This bracket turns with a robot arm's wrist and carries the servo that rolls the hand. Datum: the wrist-pitch axis, x toward the hand, y across, z up.

The pitch servo has two 19.2 mm discs facing outward at y = ±18.5, with four M3 holes on a 14 mm circle. Its case is 24.7 mm wide, its nose reaches 10.2 mm, and the bracket swings 95° each way. A collar round that case starts 16.5 mm behind the axis and reaches from 16.6 mm above it to 20.2 mm below: between those heights, keep within 16 mm behind the axis at every angle.

The roll servo's output lies on the x axis, its disc face at x = 61. Its case fills x = 26.5 to 58.5, y = −35 to 10.2 and z = ±12.35, plus 1.5 mm ridges in x. M2 screws enter the front at y = −29, z = ±10.25. Two flat leads, 4.2 mm wide and 1.4 mm thick, plug into the back at y = −14.2, z = ±4.8. Their plugs, 8.6 mm in z and 3.4 mm in y, go in after the servo.

The palm's back is at x = 65. From it a round boss, 26 mm across and narrowing to 23.6 mm, reaches back round the roll disc to x = 59.5. A lug on the palm, 18° wide at radii 11.5 to 18, hangs straight down at mid-roll, reaches x = 62.5 and needs a fixed stop 163° each way. Both servos give 2.9 N m. Indoors; 1,000 a year.

Two jobs meet here: a fork on the pitch discs and a cradle for a case lying across. The cradle is 30 mm high, with walls of about 2.5 mm above and below the case. The servo slides in from the −y side, and two screws keep it there, while the walls take the roll torque.

The fork's far cheek is 10 mm thick. The near one is thinner, but a 24 mm round boss brings it out level with the cradle's mouth. The PLA print stands on that mouth and boss, with support under the far cheek. The teardrops of the two case-screw counterbores point to +y, which is up on the printer; pointed at the bed they would do nothing, though a round roof of 4.2 mm prints too.

The roll stop is a horn at radii 14 to 18, 16° wide. With the 18° lug that leaves 163° each way. At stall it takes 2.9 / 0.016 = 181 N, so it stands on a 14 mm wide buttress that runs into the front wall.

Both leads leave the fork through channels behind lips.

CAD program (CadQuery, mm):

```python
"""Wrist bracket."""

from math import cos, radians, sin, sqrt, tan
import cadquery as cq

ROLL_AHEAD = 61
SERVO_NOSE, SERVO_HALF, SERVO_FACE = 10.2, 12.35, 16
RIDGE_HALF = 6.5
RIDGE_TOP = 17.5
MOUNT_ACROSS = 10.25
MOUNT_FRONT = 29
SOCKET_BACK = 14.2
HORN_D = 19.2
HORN_FACE = 18.5
HORN_CIRCLE = 14
HORN_HOLES = [(HORN_CIRCLE / 2 * cos(radians(a)), HORN_CIRCLE / 2 * sin(radians(a))) for a in (45, 135, 225, 315)]
PUSH, PLAY, GROOVE_PLAY, SWING_PLAY = 0.1, 0.15, 0.3, 0.5  # a side
LEAD_IN, NOZZLE_ROUND = 0.6, 0.5
POCKET_HALF, POCKET_FACE, GROOVE_HALF, GROOVE_TOP = SERVO_HALF + PLAY, SERVO_FACE + PUSH, RIDGE_HALF + GROOVE_PLAY, RIDGE_TOP + GROOVE_PLAY
M3_CLEAR, M3_HEAD, M3_GRIP, KEY_HOLE = 3.2, 6, 3, 3.4
M2_CLEAR, M2_HEAD, M2_GRIP = 2.2, 4.2, 2
THROUGH = 80
RIM_BORE, RIM_R, RIM_HIGH = HORN_D / 2 + PUSH, 11.8, 1.5
RIM = [(RIM_BORE, -2), (RIM_BORE, RIM_HIGH - 0.4), (RIM_BORE + 0.4, RIM_HIGH), (RIM_R - 0.8, RIM_HIGH), (RIM_R, RIM_HIGH - 0.8), (RIM_R, -2)]
LINK_RIM_ARC = 140
LINK_HALF = 12
CRADLE_BACK, CRADLE_FRONT, CRADLE_HALF, CRADLE_MOUTH, CRADLE_EDGE = 22.5, 62, 15, -35.5, 1.2
CHEEK_FAR, CHEEK_NEAR, CHEEK_WAIST, CHEEK_ANGLE, CHEEK_ROOT, CHEEK_EDGE = 28.5, -24, 17, radians(14), 5, 1.5
CRADLE_SIDE = [(LINK_HALF * sin(CHEEK_ANGLE), LINK_HALF * cos(CHEEK_ANGLE)), (CHEEK_WAIST, LINK_HALF / cos(CHEEK_ANGLE) - CHEEK_WAIST * tan(CHEEK_ANGLE), 9),
               (CRADLE_BACK + 2, CRADLE_HALF, 3), (CRADLE_FRONT, CRADLE_HALF)]
CRADLE_PLAN = [(-20, CHEEK_NEAR), (13.5, CHEEK_NEAR, 10), (CRADLE_BACK + 1, CRADLE_MOUTH), (CRADLE_FRONT, CRADLE_MOUTH), (CRADLE_FRONT, -6), (49, 23.5, 22), (26, CHEEK_FAR, 40), (-20, CHEEK_FAR)]
CRADLE_SLOPE = [(CRADLE_MOUTH, CRADLE_HALF + 1), (CRADLE_MOUTH, CRADLE_HALF - CRADLE_EDGE), (CRADLE_MOUTH + 2 * CRADLE_EDGE, CRADLE_HALF),
                (15, CRADLE_HALF, 25), (CHEEK_FAR + 1, 9), (CHEEK_FAR + 1, CRADLE_HALF + 1)]
CRADLE_WINDOW, CRADLE_WINDOW_PITCH = [(28.5, -26), (32.5, -26), (40.5, -18), (36, -13.5), (28.5, -21)], 14
CRADLE_NOSE_WINDOW, CRADLE_PLUG_WINDOW = [(CRADLE_FRONT, 11), (53, 11), (41, 0, NOZZLE_ROUND)], (5.5, 20)
BOSS_WAIST, BOSS_DISC = (11, -31.5, 1.5), -33
BOSS = [(0, CHEEK_NEAR + 1), (LINK_HALF, CHEEK_NEAR + 1), (LINK_HALF, CHEEK_NEAR - 2), BOSS_WAIST, (LINK_HALF, BOSS_DISC), (LINK_HALF, CRADLE_MOUTH + LEAD_IN),
        (LINK_HALF - LEAD_IN, CRADLE_MOUTH), (0, CRADLE_MOUTH)]
CHANNEL_AT, CHANNEL_WIDE, CHANNEL_DEEP, CHANNEL_SLIT = -2, 5.4, 5, 1.3  # for the two leads of the roll servo
CHANNEL_FROM, CHANNEL_LIP_FROM, CHANNEL_LIP = 3, 10.5, 1.4
STOP_HORN_ARC = 16
STOP_RADII = (14, 18)
STOP_ROOT = (52, 7)
PALM_BACK = 4
BOSS_R = 11.5
SEAT_X = ROLL_AHEAD - HORN_FACE
SEAT_5 = cq.Plane(origin=(SEAT_X, 0, 0), xDir=(0, 1, 0), normal=(1, 0, 0))
ROLL_SCREWS = [(-MOUNT_FRONT, way * MOUNT_ACROSS) for way in (1, -1)]


def outline(corners):
    """A closed outline; a corner with a third number is rounded to that radius."""
    points = [c[:2] for c in corners]
    sketch = cq.Sketch().polygon(points + points[:1])
    for x, y, radius in [c for c in corners if len(c) == 3]:
        sketch = sketch.vertices(cq.selectors.NearestToPointSelector((x, y, 0))).fillet(radius).reset()
    return sketch


def mirrored(half):
    """The corners of a whole outline from those on its +y side."""
    return half + [(c[0], -c[1], *c[2:]) for c in reversed(half) if c[1]]


def oblong(xs, ys):
    return [(xs[0], ys[0]), (xs[1], ys[0]), (xs[1], ys[1]), (xs[0], ys[1])]


def prism(plane, corners, start, end):
    """An outline extruded between two heights over its plane."""
    return cq.Workplane(plane).workplane(offset=start).placeSketch(outline(corners)).extrude(end - start)


def rounds(plane, places, d, start, end):
    """Round pins between two heights over their plane."""
    return cq.Workplane(plane).workplane(offset=start).pushPoints(places).circle(d / 2).extrude(end - start)


def teardrop(plane, place, d, start, end):
    """A pin pointed toward the plane's x, for holes that lie on the printer."""
    r, k = d / 2, d / 2 / sqrt(2)
    return (
        cq.Workplane(plane).workplane(offset=start).center(*place)
        .moveTo(k, k).threePointArc((-r, 0), (k, -k)).lineTo(2 * k, 0).close()
        .extrude(end - start)
    )


# Cheeks and cradle, seen from the side
side = [c[:2] for c in mirrored(CRADLE_SIDE)]
bracket = (
    cq.Workplane("XZ", origin=(0, THROUGH, 0))
    .polyline(side).threePointArc((-LINK_HALF, 0), side[0]).close()
    .extrude(2 * THROUGH)
)
for x, _, radius in CRADLE_SIDE[1:3]:
    bracket = bracket.edges("|Y").filter(lambda e: abs(e.Center().x - x) < 0.01).fillet(radius)
bracket = bracket.intersect(prism("XY", CRADLE_PLAN, -THROUGH, THROUGH))
for way in (1, -1):
    slope = [(c[0], way * c[1], *c[2:]) for c in CRADLE_SLOPE]
    bracket = bracket.cut(prism("YZ", slope, CHEEK_WAIST, CHEEK_WAIST + THROUGH))
bracket = (
    bracket.faces().filter(lambda f: f.normalAt().y > 0.4)
    .edges().filter(lambda e: e.BoundingBox().xlen > 0.1)
    .fillet(CHEEK_EDGE)
)

# the near cheek's boss, which also carries it on the printer's bed
bracket = bracket.union(cq.Workplane("XY").placeSketch(outline(BOSS)).revolve(360, (0, 0, 0), (0, 1, 0)))

# The gap between two round cheeks, with a lead-in for the horns at their ends
gap = mirrored([(-LINK_HALF - 1, HORN_FACE + 2 * LEAD_IN), (-LINK_HALF + 1, HORN_FACE), (CRADLE_BACK, HORN_FACE, CHEEK_ROOT)])
bracket = bracket.cut(prism("XY", gap, -THROUGH, THROUGH))

# A rim for each horn: the link slides on until the horns stop in them, centred under its screw holes
for face in (1, -1):
    rim = (
        cq.Workplane("XY")
        .placeSketch(outline([(r, face * (HORN_FACE - high)) for r, high in RIM]))
        .revolve(LINK_RIM_ARC, (0, 0, 0), (0, 1, 0))
        .rotate((0, 0, 0), (0, 1, 0), -LINK_RIM_ARC / 2)
    )
    bracket = bracket.union(rim)

# Counterbored M3 holes on the horn's circle, and a sight hole over its centre screw, too small to let that screw out
bracket = bracket.cut(rounds("XZ", [(0, 0)], KEY_HOLE, HORN_FACE, -CRADLE_MOUTH))
for face in (1, -1):
    bracket = bracket.cut(rounds("XZ", HORN_HOLES, M3_CLEAR, face * HORN_FACE, face * (HORN_FACE + M3_GRIP)))
    bracket = bracket.cut(rounds("XZ", HORN_HOLES, M3_HEAD, face * (HORN_FACE + M3_GRIP), face * -CRADLE_MOUTH))

# Horn of the roll stop, on a buttress that keeps its width until it joins the cradle's front wall
buttress = [(STOP_ROOT[0], POCKET_HALF), (CRADLE_FRONT, POCKET_HALF), (CRADLE_FRONT, STOP_RADII[1]), (STOP_ROOT[0], CRADLE_HALF + 0.5)]
bracket = bracket.union(prism("XZ", buttress, -STOP_ROOT[1], STOP_ROOT[1]))
# A stop on the roll axis, whose flanks point at it
sector = [(way * r * tan(radians(STOP_HORN_ARC / 2)), r)
          for way, r in ((1, STOP_RADII[0]), (1, STOP_RADII[1]), (-1, STOP_RADII[1]), (-1, STOP_RADII[0]))]
bracket = bracket.union(prism("YZ", sector, CRADLE_FRONT, ROLL_AHEAD + PALM_BACK - SWING_PLAY))

# Cradle of the roll servo, which slides in from the near side:
# the room for a case, with grooves for its ridges and a lead-in where it opens
for half, top in ((POCKET_HALF, POCKET_FACE), (GROOVE_HALF, GROOVE_TOP)):
    bracket = bracket.cut(prism(SEAT_5, oblong((CRADLE_MOUTH, SERVO_NOSE), (-half, half)), -top, top))
lead_in = (
    cq.Workplane("XZ", origin=(SEAT_X, CRADLE_MOUTH + LEAD_IN, 0))
    .rect(2 * POCKET_FACE, 2 * POCKET_HALF)
    .workplane(offset=LEAD_IN)
    .rect(2 * (POCKET_FACE + LEAD_IN), 2 * (POCKET_HALF + LEAD_IN))
    .loft(ruled=True)
)
bracket = bracket.cut(lead_in)

# Counterbored holes for the M2 screws that hold a case
bracket = bracket.cut(rounds(SEAT_5, ROLL_SCREWS, M2_CLEAR, SERVO_FACE, SERVO_FACE + M2_GRIP))
for place in ROLL_SCREWS:  # teardrops toward +y, up on the printer
    bracket = bracket.cut(teardrop(SEAT_5, place, M2_HEAD, SERVO_FACE + M2_GRIP, SERVO_FACE + M2_GRIP + THROUGH))
bracket = bracket.cut(rounds(SEAT_5, [(0, 0)], 2 * (BOSS_R + 1.5), SERVO_FACE, SERVO_FACE + THROUGH))

# Windows for the nose and the plug, and through the cradle's sides
bracket = bracket.cut(prism("XZ", mirrored(CRADLE_NOSE_WINDOW), -CHEEK_FAR, 0))
plug_window = (
    cq.Workplane(SEAT_5).center(-SOCKET_BACK, 0).rect(*CRADLE_PLUG_WINDOW)
    .extrude(CRADLE_BACK - CHEEK_ROOT - SEAT_X)
)
bracket = bracket.cut(plug_window)
for k in range(2):
    window = [(x + k * CRADLE_WINDOW_PITCH, y) for x, y in CRADLE_WINDOW]
    bracket = bracket.cut(prism("XY", window, -THROUGH, THROUGH))

# The roll servo's two leads leave the fork in channels behind two lips, out of the collar's way
sides, slit = ((CHANNEL_AT - wide / 2, CHANNEL_AT + wide / 2) for wide in (CHANNEL_WIDE, CHANNEL_SLIT))
for way in (1, -1):
    for start, ys, top in ((CHEEK_WAIST, sides, CHANNEL_LIP_FROM), (CRADLE_BACK + CHANNEL_LIP, sides, CRADLE_HALF), (CHEEK_WAIST, slit, CRADLE_HALF)):
        bracket = bracket.cut(prism("XY", oblong((start, CRADLE_BACK + CHANNEL_DEEP), ys), way * CHANNEL_FROM, way * top))

result = bracket
```
